We build a drone motor around a bought winding. This is its fixed core: it holds winding and bearings and bolts to the arm. Heights run up from the mounting face.

- Mount: four M4 screws from below on a 35 mm circle. Three phase leads pass through an 11 mm hole, 21 mm off the axis and midway between two of the screws.
- Bearings: two 698 (8 x 19 x 6 mm), from 0.2 mm to 30.2 mm overall, with a spacer between. The rotor pulls them upward with up to 95 N. An 11 mm collar turns just above.
- Stator: bore 24 mm, stands from 15 to 30 mm, bonded. Its windings hang 3 mm below it. Torque 3 Nm.
- A rotor bell, 79 mm outside, turns round it, with its rim at 12 mm and the underside of its roof at 34.2 mm.
- 6,000 rpm, outdoors, wet. 1,200 a year.

Both bearings and the stator must share one axis, so the part is turned from 6061-T6 bar.

The 19 mm bore runs straight up from the mounting face to a lip at 30.2 mm, and both bearings go in from below. The lip is 1.5 mm thick and takes the 95 N pull, about 1 MPa in shear. Its 16.5 mm opening clears the turning collar. The part ends at 31.7 mm, 2.5 mm below the bell's roof.

Outside, the stator's seat is 23.97 mm, which leaves a 2.5 mm wall round the bearings. A 28 mm shoulder at 15 mm sets the stator's height. The bond carries 3 Nm at about 0.2 MPa.

The flange is 62 mm across and 10 mm thick, which gives the M4 threads full depth. Its top lies 2 mm below the windings and the bell's rim.

The part in CadQuery (millimetres):

```python
"""Motor base."""

import cadquery as cq

BASE_D = 62
BASE_H = 10
BASE_STEP_D = 28
BASE_PCD = 35
BASE_LIP = 1.5
WIRE_X = 21
WIRE_D = 11
STATOR_BORE = 24
STATOR_Z = 15
BEARING_D = 19
BEARING_W = 6
BEARING_Z = 0.2
BEARING_SPAN = 24
LAND_D = 16.5
SEAT_Z = BEARING_Z + BEARING_SPAN + BEARING_W
GLUE = 0.06

BASE_TOP, STATOR_SEAT = SEAT_Z + BASE_LIP, (STATOR_BORE - GLUE / 2) / 2
BASE_OUTSIDE = [(BASE_D / 2 - 0.5, 0), (BASE_D / 2, 0.5), (BASE_D / 2, BASE_H - 1), (BASE_D / 2 - 1, BASE_H), (BASE_STEP_D / 2, BASE_H),
                (BASE_STEP_D / 2, STATOR_Z), (STATOR_SEAT, STATOR_Z), (STATOR_SEAT, BASE_TOP - 0.5), (STATOR_SEAT - 0.5, BASE_TOP)]
BASE_INSIDE = [(BEARING_D / 2 + 0.4, 0), (BEARING_D / 2, 0.4), (BEARING_D / 2, SEAT_Z), (LAND_D / 2, SEAT_Z), (LAND_D / 2, BASE_TOP)]

motor_holes = cq.Workplane("XY").polarArray(BASE_PCD / 2, 45, 360, 4).circle(4 / 2).extrude(BASE_H)
wire_hole = cq.Workplane("XY").center(WIRE_X, 0).circle(WIRE_D / 2).extrude(BASE_H)

base = (
    cq.Workplane("XZ")
    .polyline(BASE_OUTSIDE + BASE_INSIDE[::-1])
    .close()
    .revolve(360, (0, 0), (0, 1))
    .cut(motor_holes)
    .cut(wire_hole)
)

result = base
```
